The throwing head of a table tennis robot is a shell in two halves, closed round a barrel. Design one half; 5,000 heads a year. Positions are from the barrel's axis and the head's front face.

- Wheels: 50 mm across, 10 wide, on the shell's middle plane, 47 mm behind the face, 44 above and below the axis.
- Motors: one per wheel, lying across the head, 27.7 mm across and 38 long, with a 10 mm boss round the shaft and two M2.5 holes 16 mm apart. Mounting face 14 mm from the middle plane. Separate covers go over their ends, each on four ST2.2 screws whose posts end 46 mm from the middle plane. On the lower motor's side the posts stand 24.5 and 47 mm behind the face, 59 and 32 above the axis, and 24.5 and 60 behind the face, 59 below.
- Barrel: 50 mm across. A groove 47 mm across and 2.8 wide at 84.8 mm carries the head. Another at 69.8 mm holds an O-ring of 2 mm cord, to be squeezed by 10%.
- A 3 mm front plate has two 2.5 mm tabs on the middle plane, each with a hole 21 mm behind the face, one 30 above the axis and one 30 below.
- The head is turned by hand, 90° each way. There a 5 x 12 mm pin in one half, 77.8 mm behind the face, meets stops on the barrel that reach 28.7 mm from its axis.
- Ball: 40 mm. A spring leaf in each half keeps it from rolling into the wheels. The leaf's foot lies 24.5 mm from the middle plane, level with the axis, with a screw 33.5 mm and a peg 28 mm behind the face.
- The motors need cooling air. The wires of both leave on the upper motor's side.

Wheels and motors repeat when the head is turned half round the barrel, so one ABS moulding serves as both halves, and one tool makes all 10,000. Each carries one motor, in a well of 28.3 mm bore with its floor 14 mm from the middle plane.

The shell has 2 mm walls, is 152 mm high and 83 deep, and each half is 40 mm wide at the axis and 24 at the ends. The rear wall runs in the barrel's groove with 0.15 mm of play. A land of 50.6 mm bore squeezes the O-ring by 0.2 mm, so friction holds the head where it is set.

For the screws that join the halves, each half has clear holes above the axis and bosses to cut the threads in below it; the turned half has the reverse, so every hole meets a boss. The front bosses stop 1.25 mm short of the middle and clamp the plate's tabs. Spigots of 4.5 mm at the rear screws line up the two wheels.

Two 14 mm vents let the wheels draw air past the motors. Small tubes take wires across, and rails guide the ball when the head lies on its side.

CAD program (CadQuery, mm):

```python
"""Head half. Used twice, turned half round the barrel: each carries one motor."""

import math
import cadquery as cq

WAY = 43
DRAFT, RIB_DRAFT = 1, 0.6
PILOT, CLEAR, BORE, BOSS, TUBE = 2.3, 3.2, 6, 5.6, 9  # for ST2.9 tapping screws
SMALL_PILOT = 1.7
SMALL_BOSS = 4.6
PEG_HOLE = 2
WALL = 2
HEAD_H = 76
HEAD_D = 86
HEAD_W = 40
HEAD_R = 28
HEAD_TIP = 24
HEAD_FLAT = 14
FACE_T = 3
MUZZLE_LENGTH = 24.5
WING_SCREWS, WING_POST = ((24.5, 59), (47, 32), (24.5, -59), (60, -59)), 46
HEAD_SCREWS = ((21, 30), (77, 48))
HEAD_SEAT = 12
HEAD_SPIGOT = 4.5
CONDUITS, CONDUIT_D, CONDUIT_BORE = ((19.7, -55), (19.7, 55)), 6, 3.4
RAIL_X, RAIL_Z, RAIL_T = 20.2, 5.2, 1.3
GATE_X = 24.5
GATE_Y = 38.5
GATE_FOOT = 13
GATE_SCREW, GATE_PEG = -5, -10.5
HEAD_VENTS, VENT_D = ((47, 47), (58, -17)), 14
WHEEL_Y = 47
WHEEL_Z = 44
MOTOR_X = 14
MOTOR_D = 27.7
MOTOR_HOLES = 8
BARREL_R, GROOVE_R, RING_Y, DOWEL_Y, DOWEL_D, DOWEL_LENGTH, TAB_HALF = 25, 23.5, 69.8, 77.8, 5, 12, 1.25
RING_CORD = 2
RING_SQUEEZE = 0.2


def tan(angle):
    return math.tan(math.radians(angle))


def lean(height, draft=RIB_DRAFT):
    """How far a drafted face moves over that height."""
    return height * tan(draft)


SIDES = (1, -1)


def rib(y0, y1, z0, z1, root, tip):
    """A drafted rib, given by its outline at the tip."""
    grow = 2 * lean(root - tip)
    return (
        cq.Workplane("ZY", origin=(root, (y0 + y1) / 2, (z0 + z1) / 2))
        .rect(abs(z1 - z0) + grow, abs(y1 - y0) + grow)
        .extrude(root - tip, taper=RIB_DRAFT)
    )


def pegs(spots, root, tip, d, draft=RIB_DRAFT):
    """Round bosses or cored holes, d across at the tip."""
    length = abs(tip - root)
    peg = cq.Solid.makeCone(
        d / 2 + lean(length, draft), d / 2, length,
        cq.Vector(0, 0, root), cq.Vector(0, 0, math.copysign(1, tip - root)),
    )
    return cq.Workplane("YZ").pushPoints(spots).eachpoint(lambda spot: peg.moved(spot), True)


def holes(spots, start, end, d):
    return cq.Workplane("YZ", origin=(start, 0, 0)).pushPoints(spots).circle(d / 2).extrude(end - start)


def lead_in(spots, mouth, depth, d):
    """Chamfers the mouths of holes; the depth's sign gives their way."""
    return pegs(spots, mouth, mouth + depth, d, 45)


def pilots(spots, mouth, depth, d=PILOT):
    """Drafted holes for tapping screws, d across at the mouth; the depth's sign gives their way."""
    return pegs(spots, mouth, mouth + depth, d - 2 * lean(abs(depth)))


def head_side(z):
    return HEAD_W - max(abs(z) - HEAD_FLAT, 0) * (HEAD_W - HEAD_TIP) / (HEAD_H - HEAD_FLAT)


MOTOR_AT = (WHEEL_Y, -WHEEL_Z)
MOTOR_SCREWS = [(WHEEL_Y, -WHEEL_Z + z) for z in (-MOTOR_HOLES, MOTOR_HOLES)]


def on_rim(edge):
    box, center = edge.BoundingBox(), edge.Center()
    return box.xmin > 10 and center.y > -9 and not (box.ylen > 60 and abs(center.z) < 20)


def head_form(inset=0):
    """The head's outer form, with all faces moved inward by inset."""
    profile = (
        cq.Sketch()
        .rect(HEAD_D + 20 - 2 * inset, 2 * (HEAD_H - inset))
        .vertices(">X")
        .fillet(HEAD_R - inset)
    )
    slope = math.atan((HEAD_W - HEAD_TIP) / (HEAD_H - HEAD_FLAT))
    side = HEAD_W - inset
    flat = HEAD_FLAT - inset * math.tan(slope / 2)
    end = head_side(90) - inset / math.cos(slope)
    section = (
        cq.Workplane("XZ", origin=(0, HEAD_D + 10, 0))
        .polyline([(-HEAD_W, -90), (end, -90), (side, -flat), (side, flat), (end, 90), (-HEAD_W, 90)])
        .close()
        .extrude(HEAD_D + 20)
    )
    return (
        cq.Workplane("YZ", origin=(0, (HEAD_D - 20) / 2, 0))
        .placeSketch(profile)
        .extrude(HEAD_W + 2, taper=DRAFT)
        .intersect(section)
        .edges()
        .filter(on_rim)
        .fillet(3 - inset)
    )


skin = head_form(WALL / 2)
half = head_form().cut(head_form(WALL))
half = half.cut(
    cq.Workplane("XY", origin=(0, 0, -90))
    .polyline([(-1, -30), (50, -30), (50, FACE_T + lean(50)), (-1, FACE_T - lean(1))])
    .close()
    .extrude(180)
)
half = half.union(skin.intersect(rib(RING_Y - 1.8, RING_Y + 1.8, -28, 28, HEAD_W, 0)))  # friction land

rails = (
    cq.Workplane("XY", origin=(0, 0, -20))
    .polyline([(RAIL_X, 0), (RAIL_X, RING_Y - 7.5), (WAY / 2 + 0.3, RING_Y - 3.6), (BARREL_R + 0.6, RING_Y - 3.4),
               (BARREL_R + 0.7, RING_Y), (HEAD_W, RING_Y), (HEAD_W, 0)])
    .close()
    .extrude(40)
)
for side in SIDES:  # rails carry the ball from the barrel to the muzzle when the head lies on its side
    rail = rib(MUZZLE_LENGTH + 0.7, RING_Y + 1, side * RAIL_Z, side * (RAIL_Z + RAIL_T), HEAD_W - 1, RAIL_X - 1)
    half = half.union(rail.intersect(rails))

# a boss, a rib and a peg for a spring leaf
leaf_screw, leaf_peg = (GATE_Y + GATE_SCREW, 0), (GATE_Y + GATE_PEG, 0)
half = (
    half.union(pegs([leaf_screw], HEAD_W - 1, GATE_X, SMALL_BOSS + 0.4))
    .union(rib(GATE_Y - GATE_FOOT + 0.5, GATE_Y + GATE_SCREW, -1.2, 1.2, HEAD_W - 1, GATE_X))
    .union(holes([leaf_peg], GATE_X, GATE_X - 1.5, PEG_HOLE - 0.1))
    .cut(pilots([leaf_screw], GATE_X, 10, SMALL_PILOT))
)

for y, radius in ((RING_Y, GROOVE_R + RING_CORD - RING_SQUEEZE), (HEAD_D, GROOVE_R + 0.15)):
    half = half.cut(cq.Workplane("XZ", origin=(0, y + 4, 0)).circle(radius).extrude(4 + 1.3 * WALL))

half = (
    half.union(skin.intersect(pegs([MOTOR_AT], HEAD_W, MOTOR_X - WALL, MOTOR_D + 0.6 + 2 * WALL)))  # motor well
    .cut(pegs([MOTOR_AT], HEAD_W, MOTOR_X, MOTOR_D + 0.6))
    .cut(holes([MOTOR_AT], 0, MOTOR_X, 10.2))
    .cut(holes(MOTOR_SCREWS, 0, MOTOR_X, 2.7))
    .cut(holes([(WHEEL_Y + y, -WHEEL_Z) for y in (-10, 10)], 0, MOTOR_X, 5))
)

for (y, z), end in zip(HEAD_SCREWS, (TAB_HALF, 0)):
    half = (
        half.union(skin.intersect(pegs([(y, z)], HEAD_W, HEAD_SEAT - WALL, TUBE)))
        .union(skin.intersect(pegs([(y, z)], HEAD_W, end, BOSS + 0.4 if end else HEAD_SPIGOT + 2.6)))
        .union(skin.intersect(pegs([(y, -z)], HEAD_W, end, BOSS + 0.4)))
        .cut(pegs([(y, z)], HEAD_W, HEAD_SEAT, BORE))
        .cut(pegs([(y, z)], 0, HEAD_SEAT, CLEAR))
    )

(y, z), (rear, high) = HEAD_SCREWS
half = (
    half.union(holes([(rear, -high)], 0, -1.5, HEAD_SPIGOT))  # these spigots line the two wheels up
    .cut(holes([(rear, high)], 0, 1.7, HEAD_SPIGOT + 0.1))
    .cut(lead_in([(rear, high)], 0, 0.3, HEAD_SPIGOT + 0.1))
    .cut(pilots([(y, -z)], TAB_HALF, 19))
    .cut(pilots([(rear, -high)], -1.5, 19))
)

half = (
    half.union(pegs([(DOWEL_Y, 0)], HEAD_W - 1, BARREL_R + 4.5, TUBE))  # the spin's stop pin lies captive between this boss and the barrel
    .union(rib(DOWEL_Y - 0.7, DOWEL_Y + 0.7, 1 - HEAD_FLAT, HEAD_FLAT - 1, HEAD_W - 1, BARREL_R + 4.5))
    .cut(holes([(DOWEL_Y, 0)], BARREL_R, BARREL_R + 0.4 + DOWEL_LENGTH, DOWEL_D + 0.1))
)

half = half.cut(pegs(HEAD_VENTS, HEAD_W + 1, 25, VENT_D))  # the wheels draw air round the motors

for y, z in WING_SCREWS:
    half = half.union(pegs([(y, z)], head_side(z) - 1, WING_POST, SMALL_BOSS))
half = half.cut(pilots(WING_SCREWS, WING_POST, -9, SMALL_PILOT))

half = (
    half.union(skin.intersect(pegs(CONDUITS, HEAD_W, 0, CONDUIT_D)))  # the lower motor's wires cross the head in a closed tube
    .cut(pegs(CONDUITS, HEAD_W, 0, CONDUIT_BORE))
)

result = half
```
